A belt-driven gear needs an outer journal, and its belt needs an edge to run against. The belt can only go on while this part is off. Heights are along the gear's axis, from the wrist's centre.

- Gear back at 54.3 mm: a 10 mm centre seat and a slot 4 mm wide at x = -18, both 2.4 mm deep; three M3 pilots evenly round a 47 mm circle, one of them at x = +23.5, opposite the slot; an axial hole whose M3 thread runs from 31 down to 18 mm.
- Belt: its outer edge at 53.8 mm, its back 58.9 mm across.
- Bearing 20 x 32 x 7 from 58.5 to 65.5 mm, with 80 N radial load. A loose spacer, 1 mm nominal and 23.4 mm across, lies under its inner ring.
- A fixed frame starts at 58.5 mm, hollowed only where the three screw heads turn.
- Quantity: 100 a year.

The disc is 61 mm across, 1 mm beyond the belt's back all round, and 2.4 mm thick, which leaves 1.8 mm to the frame. Its lower edge is bevelled so that the belt does not catch.

From the disc rises a 23.4 mm shoulder for the spacer, then a 20 mm journal, 8 mm long, with crush ribs for the bearing. An M3 x 40 runs down the journal with its head sunk to 61.1 mm. It puts 9.9 mm of thread into the gear and squeezes the layers at the journal's root. Three more M3 screws nearer the rim hold the disc flat on the gear.

A 9.8 mm spigot centres the plate, and a 3.8 mm peg in the gear's slot brings the screw holes into line.

I print it in PETG on the end of the journal, with support under the disc. The other way up, the spigot and peg would hold the whole mating face off the bed.

CAD program (build123d, mm):

```python
"""Large bevel backplate."""

import math
from build123d import *

M3_CLEAR = 3.4
M3_HEAD_BORE = 6.2
LEAD = 0.5  # lead-in on seats, journals and spigots
PUSH = 0.2  # play of a spigot, taken off the spigot
LAYER = 0.2  # of the prints
RIBS, RIB_D, RIB_PRESS = 8, 1.2, 0.3  # crush ribs in seats and on journals; their interference is twice a print's 0.15
DOWEL_D = 4
SHELL_BEARING = (20, 32, 7)  # 6804
MOTOR_H = 24
PULLEY_H = 6.2
FLANGE_H = 4.7
MOTOR_Z = 19
BELT_Z = MOTOR_Z + MOTOR_H + FLANGE_H + PULLEY_H / 2
WHEEL_W = 7
BACK_Z = BELT_Z + WHEEL_W / 2
BACKPLATE_D = 61
BACKPLATE_T = 2.4
BACKPLATE_CIRCLE = 47
SPIGOT_D, SPIGOT_H, BACKPLATE_PEG_X = 10, 2, -18  # the peg brings the screw holes into line
SHELL_SHOULDER_D = 23.4
SPACER_T = 1  # printed from 0.6 to 1.4 in steps of 0.1, and picked to leave the gears 0 to 0.1 of end float between the shells
JOURNAL_SCREW_Z = 61.1
SHELL_Z = 58.5
DOWN = (Align.CENTER, Align.CENTER, Align.MAX)


def half_section(*points):
    """A face in the XZ plane through (radius, z), to be revolved."""
    with BuildSketch(Plane.XZ) as section:
        Polygon(*points, align=None)
    return section.sketch


def spigot_section(d, z0, z1, lead=LEAD):
    """Half section of a spigot or journal whose free end is z1, with its lead-in."""
    way = math.copysign(lead, z1 - z0)
    return half_section((0, z0), (d / 2, z0), (d / 2, z1 - way), (d / 2 - lead, z1), (0, z1))


def turned(section):
    with BuildPart() as solid:
        revolve(section, Axis.Z)
    return solid.part


def crush_rib(z0, z1):
    """From a shoulder at z0 to a lead-in just short of z1."""
    return turned(spigot_section(RIB_D, z0, z1 - math.copysign(LEAD, z1 - z0), 0.4))


def ribbed_journal(d, z0, z1):
    """A journal whose free end is z1: a push fit, widened by crush ribs."""
    with BuildPart() as journal:
        revolve(spigot_section(d - PUSH, z0, z1), Axis.Z)
        with PolarLocations((d + RIB_PRESS - RIB_D) / 2, RIBS):
            add(crush_rib(z0, z1))
    return journal.part


def bridge_steps(bore, hole, slot=0):
    """Relief in the ceiling of a counterbore that opens to the bed (along +z here): a channel one layer deep and
    a square two deep, so that the printer lays straight bridges round the hole and needs no support."""
    with BuildPart() as steps:
        with BuildSketch(Plane.YX):
            SlotOverall(bore + slot, bore, rotation=90) if slot else Circle(bore / 2)
            Rectangle(hole + 0.1, 2 * (bore + slot), mode=Mode.INTERSECT)
        extrude(amount=LAYER)
        Box(hole + 0.1 + slot, hole + 0.1, 2 * LAYER, align=DOWN)
    return steps.part


bore, _, width = SHELL_BEARING
rim, top, shoulder = BACKPLATE_D / 2, BACK_Z + BACKPLATE_T, SHELL_Z - SPACER_T
with BuildPart() as plate:
    revolve(half_section((0, BACK_Z), (rim - 1.5, BACK_Z), (rim, BACK_Z + LEAD), (rim, top), (SHELL_SHOULDER_D / 2, top), (SHELL_SHOULDER_D / 2, shoulder), (0, shoulder)), Axis.Z)
    add(ribbed_journal(bore, shoulder, SHELL_Z + width))
    revolve(spigot_section(SPIGOT_D - PUSH, BACK_Z, BACK_Z - SPIGOT_H), Axis.Z)
    with Locations((BACKPLATE_PEG_X, 0)):
        add(turned(spigot_section(DOWEL_D - PUSH, BACK_Z, BACK_Z - SPIGOT_H)))
    with Locations((0, 0, SHELL_Z + width)):
        CounterBoreHole(M3_CLEAR / 2, M3_HEAD_BORE / 2, SHELL_Z + width - JOURNAL_SCREW_Z)
        with Locations((0, 0, JOURNAL_SCREW_Z - SHELL_Z - width)):
            add(bridge_steps(M3_HEAD_BORE, M3_CLEAR), mode=Mode.SUBTRACT)
        with PolarLocations(BACKPLATE_CIRCLE / 2, 3):
            Hole(M3_CLEAR / 2)

result = plate.part
```
